Design the right arm of a wind-up toy robot, with upper arm, elbow and claw hand in one fixed pose. Distances are from the shoulder axis, and outward from the toy's midplane, in mm.

The body's side is at 16.5. A split, springy peg of 2.8 diameter sticks out along the axis from 16.7 to 19.65, and ends in barbs 3.46 across that reach 20.35. It swings the arm 11 degrees each way; when a child twists the arm, it must slip at about 10 N mm. A shoulder cap with a spigot 4.5 diameter and 1.2 long covers the barbs without touching them, and an elbow cap has a spigot 3.5 diameter and 1.2 long. Both are ABS and bonded.

The winding shaft, 1.5 diameter, passes straight out 1.2 behind and 8.7 below the axis. The arm must miss it at full back swing. The arm should be see-through. 200,000 a year.

The shaft beside the elbow settles the pose. I put the elbow 10.5 mm from the shoulder and 32 degrees forward. With an elbow drum of 3.85 mm radius, about 0.5 mm is left to the shaft when the arm swings 11 degrees back. A child who turns it further back meets the shaft.

The peg settles the shoulder. Its hole is 2.7 mm, so the 2.8 mm prongs stay squeezed and grip by friction. It is 2.9 mm long, and the barbs open behind it in a recess 4.6 mm wide and 2.0 deep. That makes the drum 4.9 mm wide, and the cap's spigot then stops 0.05 mm short of the barbs.

I mould it in clear ABS, which bonds to the caps. The elbow is bored 3.6 mm wide and leaves a 1.5 mm floor, so the drum isn't a solid lump. The hand is 3.2 mm thick next to the elbow, thins to about 1 mm at the fingertips, and is hollowed 1 mm at the palm. A plain two-part mould makes it.

CAD program (build123d, mm):

```python
"""Right arm, built as the left one and then mirrored.

The shoulder axis is the x axis. x = 0 is the face toward the torso, 16.7 from the toy's midplane; the toy faces -y, and z is up.
"""

from functools import cache
from math import atan2, cos, degrees, radians, sin
from build123d import *

def polar(start, length, angle):
    return (start[0] + length * cos(radians(angle)), start[1] + length * sin(radians(angle)))


def bearing(start, end):
    return degrees(atan2(end[1] - start[1], end[0] - start[0]))


ORIGIN = (0, 0)
DRAFT = 1.0
FINE_DRAFT = 0.6
PLAY = 0.05  # runs the lead-in's cone on past the hole's wall, for a clean cut
LEAD_IN = 0.3
ARM_ANGLE, UPPER_ARM = 32.0, 10.5
ELBOW = polar(ORIGIN, UPPER_ARM, -90 - ARM_ANGLE)
DRUM_WIDTH, SHOULDER_R, ELBOW_R = 4.9, 4.6, 3.85
UPPER_ARM_X, UPPER_ARM_WIDTH = (0.6, 3.5), 4.8
HAND_WIDTH, PALM_DEPTH, FINGER_BULGE = 3.2, 1.0, 0.15
HAND_BACK = [(5.6, HAND_WIDTH), (7.4, 2.75), (8.9, 2.0), (10.6, 0.7)]  # from the elbow, and across
PALM = [(-9.6, -11.0), (-13.2, -11.0), (-12.6, -13.6), (-9.3, -16.2), (-7.0, -13.3)]
THUMB = [(-8.0, -9.3), (-14.2, -9.3), (-14.5, -10.2), (-14.2, -11.4)]
FINGER_TIP, KNUCKLE, HAND_HEEL, WRIST = (-15.1, -12.5), (-12.6, -15.9), (-9.0, -18.3), (-5.2, -12.0)
SHOULDER_BORE = 2.3
SHOULDER_RECESS = 2.0
ELBOW_BORE = 1.8
ARM_PEG_R, ARM_PEG = 1.4, DRUM_WIDTH - SHOULDER_RECESS
ARM_GRIP = 0.05  # a side, on the peg's prongs, whose friction alone swings the arm


def side(x):
    """A sketch plane (y, z) at x, which looks to the robot's left."""
    return Plane.YZ.offset(x)


def outline(plane, points, corner=0.0):
    with BuildSketch() as sketch:
        with BuildLine():
            Polyline(*points, close=True)
        make_face()
        if corner:
            fillet(sketch.vertices(), corner)
    face = sketch.face()
    return plane * (face if face.normal_at().Z > 0 else -face)


def disc(plane, at, radius, flat=None):
    """A circle, with a flat at that distance on its +u side."""
    with BuildSketch() as sketch:
        Circle(radius)
        if flat:
            split(bisect_by=Plane.YZ.offset(flat), keep=Keep.BOTTOM)
    return plane * Pos(*at) * sketch.face()


def drafted(face, depth, angle=DRAFT):
    """The face extruded, narrowing by the draft angle."""
    base = Plane(face)
    with BuildPart() as prism:
        extrude(face, depth)
        draft([f for f in prism.faces() if abs(f.normal_at().dot(base.z_dir)) < 0.5], base, angle)
    return prism.part


def socket(face, depth, angle=0.0):
    """The room of a hole, with a lead-in at its mouth."""
    mouth = Face(face.outer_wire().offset_2d(LEAD_IN, kind=Kind.INTERSECTION))
    with BuildPart() as hole:
        if angle:
            add(drafted(face, depth, angle))
        else:
            extrude(face, depth)
        add(drafted(mouth if mouth.normal_at().dot(face.normal_at()) > 0 else -mouth, LEAD_IN + PLAY, 45))
    return hole.part


def hand_outline(plane):
    with BuildSketch() as sketch:
        with BuildLine():
            Polyline(WRIST, *THUMB, FINGER_TIP)
            ThreePointArc(FINGER_TIP, KNUCKLE, HAND_HEEL)
            Line(HAND_HEEL, WRIST)
        make_face()
    face = sketch.face()
    return plane * (face if face.normal_at().Z > 0 else -face)


@cache
def make_left_arm():
    """Built from the face that lies toward the torso."""
    with BuildPart() as hand:
        # The back of the hand curves in toward its edge, with a crease between each two fingers
        with BuildSketch(Plane((0, *ELBOW), x_dir=(0, 1, 0), z_dir=(0, 0, -1))):
            with BuildLine():
                Polyline((HAND_BACK[0][0], HAND_WIDTH), (0, HAND_WIDTH), (0, 0), (HAND_BACK[-1][0], 0), HAND_BACK[-1])
                for start, end in zip(HAND_BACK, HAND_BACK[1:]):
                    SagittaArc(start, end, FINGER_BULGE)
            make_face()
        revolve(axis=Axis((0, *ELBOW), (1, 0, 0)))
        add(drafted(hand_outline(side(0)), HAND_WIDTH + 1, FINE_DRAFT), mode=Mode.INTERSECT)
        add(drafted(outline(side(0), PALM, 1.0), PALM_DEPTH, 30), mode=Mode.SUBTRACT)
    with BuildPart() as arm:
        for at, radius in ((ORIGIN, SHOULDER_R), (ELBOW, ELBOW_R)):
            add(drafted(disc(side(0), at, radius), DRUM_WIDTH))
        fillet(arm.edges().filter_by(GeomType.CIRCLE).group_by(Axis.X)[-1], 0.5)
        with BuildSketch(side(UPPER_ARM_X[0])):
            with Locations((ELBOW[0] / 2, ELBOW[1] / 2)):
                Rectangle(UPPER_ARM / 2, UPPER_ARM_WIDTH, rotation=bearing(ORIGIN, ELBOW))
        extrude(amount=UPPER_ARM_X[1] - UPPER_ARM_X[0])
        add(hand.part)
        add(socket(-disc(side(DRUM_WIDTH), ORIGIN, SHOULDER_BORE), SHOULDER_RECESS), mode=Mode.SUBTRACT)
        add(socket(-disc(side(DRUM_WIDTH), ELBOW, ELBOW_BORE), DRUM_WIDTH - 1.5, FINE_DRAFT), mode=Mode.SUBTRACT)
        add(socket(disc(side(0), ORIGIN, ARM_PEG_R - ARM_GRIP), ARM_PEG), mode=Mode.SUBTRACT)
    return arm.part


part = make_left_arm()

with BuildPart() as other:
    add(part.mirror(Plane.YZ))

result = other.part
```
